Slanting braces steady the conveyor frames and end guards of a pallet store, and each needs a foot on the concrete. The brace is a 50.8 mm square tube that lands at 45 degrees, so its cut end covers 72 x 51 mm; the centre of that area is the datum, and the brace leans toward +x. It can push or pull with 5.2 kN along its axis, which is 3.7 kN level and 3.7 kN upright. The hall is dry. Each installation has six, so 240 are needed a year.

A single 13.5 mm hole for a 12 mm concrete screw is enough for this load, and it sits 60 mm behind the brace's centre. The brace leans away from it, so a socket comes straight down on the screw.

When the brace pulls, the plate bends between the screw and the tube's edge, 24 mm apart. Across 90 mm of width, 3.7 kN gives about 147 N/mm² in 6.35 mm plate. In 4.76 mm plate it would be about 260 N/mm², above the yield of S235.

The pull also acts 60 mm in front of the screw, a moment of about 222 N m. The brace is welded to the plate and to its frame, and can take this at under 30 N/mm² in its 3 mm wall. If it were hinged on the plate, the plate would lever on its rear edge and the screw would carry 3.7 x 85 / 25 = 12.6 kN. Some of this levering remains with the welded brace, so the screw's rating must cover about twice the upright pull, 7.4 kN, together with the 3.7 kN level. The rear edge then presses on the floor with 3.7 kN, 25 mm behind the screw. Across the 76.5 mm of plate beside the hole that gives about 180 N/mm², still below yield.

The plate measures 135 x 90 mm. It leaves 14 mm in front of the tube and about 20 mm beside it for the weld, and 25 mm from the hole's centre to the rear edge. Outline and hole are laser-cut in one pass, with 6 mm corner radii.

CAD program (CadQuery, mm):

```python
"""Floor plate. The origin lies on its underside, straight below the centre of the brace's cut end."""

import cadquery as cq

T6 = 6.35
CLEAR = {3: 3.4, 4: 4.5, 5: 5.5, 6: 6.6, 8: 9, 10: 11, 12: 13.5, 16: 17.5, 20: 22, 24: 25}  # ISO 273
ANCHOR = 12
FLOOR_PLATE_HOLE = (-60, 0)


def rectangle(u0, u1, v0, v1, radius):
    return (
        cq.Sketch()
        .push([((u0 + u1) / 2, (v0 + v1) / 2)])
        .rect(u1 - u0, v1 - v0)
        .reset()
        .vertices()
        .fillet(radius)
        .reset()
    )


foot = (
    cq.Workplane("XY")
    .placeSketch(rectangle(-85, 50, -45, 45, 6))
    .extrude(T6)
    .cut(cq.Workplane("XY").center(*FLOOR_PLATE_HOLE).circle(CLEAR[ANCHOR] / 2).extrude(T6))
)

result = foot
```
